In a 1.67 N m servo this gear drives the output wheel, and is the most heavily loaded of the train. Distances run along its pin from the upper bush's face.

- It turns on a fixed, hardened 2 mm pin; another gear leaves it 6.7 mm, of which 0.3 is end float.
- Output wheel: 34 teeth, module 0.5, 20 degrees, shift −0.5, root 15.25 mm, teeth from 3.0 to 6.6, centres 11.25 mm apart.
- It carries a driven wheel, 2.2 mm thick, between 0.2 and 2.4, and takes 0.6 N m from it. The wheel's bore has 11 tooth gaps, 6.085 mm across.
- Stall puts 196 N on the teeth; speed is up to about 220 rpm.
- Grease for life, 60,000 a year.

The output mesh decides the material. Its normal load is 209 N on 3.5 mm of face, with flank radii of 0.94 and 2.91 mm, which gives about 1750 MPa of Hertz pressure. That calls for 42CrMo4, hardened to 52 HRC.

Centres of 11.25 mm leave 11 teeth. A shift of +0.5 matches the mate and is more than the 0.36 that avoids undercut. With a 6.95 mm tip, 0.15 mm stays free at the wheel's root.

The teeth are hobbed over the whole 6.4 mm length. For 2.3 mm at one end they are ground down to 6.1 mm, and the wheel presses onto them with 0.015 mm of interference. The flanks carry the 0.6 N m, so no key or weld is needed, and the step sets the wheel's position.

The bore is reamed to 2.02 mm before hardening. Between it and the 4.75 mm root there is 1.36 mm of steel.

CAD program (CadQuery, mm):

```python
"""Third pinion. z = 0 is its end at the upper bush, 0.1 from the bush's face, and z runs away from the bush."""

import math
import cadquery as cq


class Gear:
    def __init__(self, module, teeth, shift, tip_d, backlash, angle=20):
        self.module = module
        self.teeth = teeth
        self.shift = shift
        self.tip_d = tip_d
        self.backlash = backlash
        self.angle = angle


PINION_3 = Gear(0.5, 11, 0.5, 6.95, 0.02)
GEAR_BORE, BORE_LEAD = 2.02, 0.15  # reamed, with 0.02 of play on the pin
PINION_PROUD = 0.1
PINION_3_L = 6.4
WHEEL_3_T = 2.2
SEAT_3_D = 6.1


def polar(r, angle):
    return r * math.cos(angle), r * math.sin(angle)


def root_d(gear):
    return gear.module * (gear.teeth - 2.5 + 2 * gear.shift)


def flank(gear):
    """Radius and half angle of a tooth at its foot, and at the start, middle and end of its involute."""
    pressure = math.radians(gear.angle)
    base, foot, tip = gear.module * gear.teeth / 2 * math.cos(pressure), root_d(gear) / 2, gear.tip_d / 2
    at_base = (math.pi / 2 + 2 * gear.shift * math.tan(pressure) - gear.backlash / gear.module) / gear.teeth + math.tan(pressure) - pressure
    start = max(base, foot)
    rolls = [(r, math.acos(base / r)) for r in (start, (start + tip) / 2, tip)]
    return [(foot, at_base)] * (foot < base) + [(r, at_base - math.tan(roll) + roll) for r, roll in rolls]


def teeth(gear):
    """A gear's outline, with a tooth on +x."""
    side, pitch = flank(gear), 2 * math.pi / gear.teeth
    (foot, foot_half), tip = side[0], side[-1][0]
    outline = cq.Workplane("XY").moveTo(*polar(foot, -foot_half))
    for k in range(gear.teeth):
        middle = k * pitch
        rise = [polar(r, middle - half) for r, half in side]
        fall = [polar(r, middle + half) for r, half in side]
        if len(side) > 3:
            outline = outline.lineTo(*rise[1])
        outline = (
            outline.threePointArc(rise[-2], rise[-1])
            .threePointArc(polar(tip, middle), fall[-1])
            .threePointArc(fall[-2], fall[-3])
        )
        if len(side) > 3:
            outline = outline.lineTo(*fall[0])
        outline = outline.threePointArc(polar(foot, middle + pitch / 2), polar(foot, middle + pitch - foot_half))
    return outline.close()


def half_section(*points):
    """Section of a turned piece, from (diameter, z) points."""
    return cq.Workplane("XZ").polyline([(d / 2, z) for d, z in points]).close()


def pinion_section(gear, length, bore, seat_d, seat_l):
    """Turned outline of a pinion. At z = 0 its bore has a lead-in, and its teeth are shortened into a seat for the wheel."""
    lead = gear.module / 2
    seat = [(seat_d - 2 * lead, 0), (seat_d, lead), (seat_d, seat_l), (gear.tip_d, seat_l)]
    return [(bore, BORE_LEAD), (bore + 2 * BORE_LEAD, 0), *seat, (gear.tip_d, length - lead), (gear.tip_d - 2 * lead, length), (bore, length)]


PINION_3_SECTION = pinion_section(PINION_3, PINION_3_L, GEAR_BORE, SEAT_3_D, WHEEL_3_T + PINION_PROUD)

turned = half_section(*PINION_3_SECTION).revolve(360, (0, 0, 0), (0, 1, 0))
result = teeth(PINION_3).extrude(PINION_3_L).intersect(turned)
```
